A depth camera at the front of a small farm vehicle watches the aisle for steering. Design the bracket that holds it on the steel deck.

Datum: on the deck, below the middle of the camera's back; y points backward, z up. The camera is 90 wide, 25 high and 25 deep, weighs 72 g and looks along −y. Its axis should be 24 mm above the deck. It has two M3 threads in its back, 45 mm apart on the axis and 5.5 mm deep. The deck has two M4 threads at x = ±30, y = −35. Behind, a robot arm's base begins at y = 38. Nothing may show in the picture within 30° below the camera's axis.

It meets rain, sun and vibration from the tracks. One per vehicle makes 60 a year.

The load is a 72 g camera, so stiffness and a clear view matter more than strength. Sixty a year justify no mould, and a printed nylon part gives base, back and ledge in one piece. I print it in PA12.

The base is 4 mm thick and up to 90 mm wide. It runs forward under the camera to y = −44, so that the two M4 screws are reached from above, in front of the lens. Base and screw heads lie more than 40° below the axis as seen from the glass, outside the picture.

The upright is 60 wide, 32 high and 4 thick. An M3 x 8 screw then has 4 mm in the camera's thread and cannot reach its bottom. A ledge 24 mm wide fills the space up to z = 11.5. It carries the camera's underside and braces the upright against nodding. The front edge is scooped in the middle.

The part in CadQuery (millimetres):

```python
"""Camera foot."""

import cadquery as cq

CLEAR = {2.5: 2.9, 3: 3.4, 4: 4.5, 5: 5.5, 6: 6.6, 8: 9, 10: 11, 16: 17}
CAMERA = (90, 25, 25)
CAMERA_PITCH = 45
NAV_Z = 24
NAV_SCREWS = (60, -35)

w, front = CAMERA[0] / 2, NAV_SCREWS[1] - 9

base = (
    cq.Workplane("XY")
    .polyline([(-w, front), (-w / 2, front), (0, front + 12), (w / 2, front), (w, front), (w - 12, 4), (12 - w, 4)])
    .close()
    .pushPoints([(s * NAV_SCREWS[0] / 2, NAV_SCREWS[1]) for s in (-1, 1)])
    .circle(CLEAR[4] / 2)
    .extrude(4)
)
base = base.edges("|Z").edges(cq.selectors.NearestToPointSelector((0, front + 12, 2))).fillet(20)
base = base.edges("|Z").edges(cq.selectors.BoxSelector((-w / 2 - 1, front - 1, 0), (w / 2 + 1, front + 1, 4))).fillet(8)
base = base.edges("|Z").edges("<X or >X").fillet(5)

upright = (
    cq.Workplane("XZ")
    .polyline([(-30, 0), (30, 0), (30, NAV_Z + 8), (-30, NAV_Z + 8)])
    .close()
    .pushPoints([(s * CAMERA_PITCH / 2, NAV_Z) for s in (-1, 1)])
    .circle(CLEAR[3] / 2)
    .extrude(-4)
    .edges("|Y and >Z")
    .fillet(6)
)

block = cq.Workplane("XY", origin=(-12, -18, 4)).box(24, 18, NAV_Z - CAMERA[1] / 2 - 4, centered=False)

result = base.union(upright).union(block)
```
